This is the inner door of a vacuum airlock. A carrier lowers it on to a ledge, then wedges it against the wall.

Datum: the doorway's front edge and its sill. The doorway is 250 mm wide and 205 high. A 7 mm sponge cord runs round it, 10 mm outside its edge; the door stops 1.5 mm from the wall. Vacuum of 68 kPa in the airlock then pulls it on harder. The ledge is 20 mm below the sill.

The carrier's 3 mm sides have their inner faces at -22.2 and +296.2 mm. Four rollers, 10 mm across and 5 wide on M5 x 12 studs, run in slots in them, at heights of 25 and 180 mm, with axes 7.5 mm behind the sealing face. The carrier's back is 25.5 mm behind that face. A 10 x 10 mm magnet faces down at 122 mm, to trip a switch under the ledge. Up to 40 °C, humid; 100 a year.

Vacuum sizes the door. The seal encloses 270 x 225 mm, so the load is 0.068 x 270 x 225 = 4,100 N. In 15 mm acrylic, simply supported on that line, the stress is about 0.376 x 0.068 x 225² / 15² = 5.8 MPa; 10 mm would give 13. Fifteen also puts the roller axes in the middle of the edge, with 5 mm of acrylic on each side of the M5 threads.

The plate is 314 mm wide, 2.2 mm clear of each carrier side, so a 5 mm roller reaches almost through the 3 mm slot wall. It is 245 mm high, from the ledge to 20 mm above the doorway, and so covers the cord with room to spare.

The outline is routed with 6 mm corners. Threads, 13.5 mm deep, are then drilled with the sealing face down in the jig, so a variation in sheet thickness doesn't change the squeeze. The magnet sits in a 10.1 mm hole, 10 mm deep, in the lower edge.

The part in build123d (millimetres):

```python
"""Sliding door, lying flat: x runs back from the doorway's front edge at x = 318, y runs up from its sill at y = 85, and the sealing face is z = 15.
FRONT is thus the door's lower edge. The rollers' axes are drawn at half the thickness; in the making they are set 7.5 from the sealing face, whatever the sheet measures."""

from build123d import *

MAGNET = 10
SLIDER = (298, 612, 65, 310)
SLIDER_T = 15
ROLLER_ZS = (110, 265)
SLIDER_SENSOR = 440
PITCH = {3: 0.5, 4: 0.7, 5: 0.8, 6: 1, 10: 1.5}
FRONT = (0, -1, 0)
BACK = (0, 1, 0)
LEFT = (-1, 0, 0)
RIGHT = (1, 0, 0)
UNDER = (Align.CENTER, Align.CENTER, Align.MAX)
CUT = Mode.SUBTRACT


def facing(way, x=0, y=0, z=0):
    """A place whose z points that way; on an upright face its y points up."""
    return Location(Plane((x, y, z), {BACK: LEFT, RIGHT: BACK, LEFT: FRONT}.get(way, RIGHT), way))


def rect(x0, x1, y0, y1, r=0, mode=Mode.ADD):
    with Locations(((x0 + x1) / 2, (y0 + y1) / 2)):
        RectangleRounded(abs(x1 - x0), abs(y1 - y0), r, mode=mode) if r else Rectangle(abs(x1 - x0), abs(y1 - y0), mode=mode)


def circles(points, d, mode=CUT):
    with Locations(*points):
        Circle(d / 2, mode=mode)


def drill(places, d, depth):
    with Locations(*places):
        Cylinder(d / 2, depth, align=UNDER, mode=CUT)


def tap(places, size, depth, core=None):
    """A blind thread, and the tap drill's hole beyond it."""
    drill(places, size, depth)
    drill(places, size - PITCH[size], core or depth + 2.5 * PITCH[size])


def plate(area, t, holes=(), d=0, r=0):
    with BuildPart() as p:
        with BuildSketch():
            rect(*area, r)
            if holes:
                circles(holes, d)
        extrude(amount=t)
    return p.part


SLIDER_MAGNET = facing(FRONT, SLIDER_SENSOR, SLIDER[2], SLIDER_T / 2)
ROLLERS = [facing(way, y, z, SLIDER_T / 2) for way, y in zip((LEFT, RIGHT), SLIDER[:2]) for z in ROLLER_ZS]

with BuildPart() as p:
    add(plate(SLIDER, SLIDER_T, r=6))
    tap(ROLLERS, 5, 13.5)
    drill([SLIDER_MAGNET], MAGNET + 0.1, MAGNET)

result = p.part
```
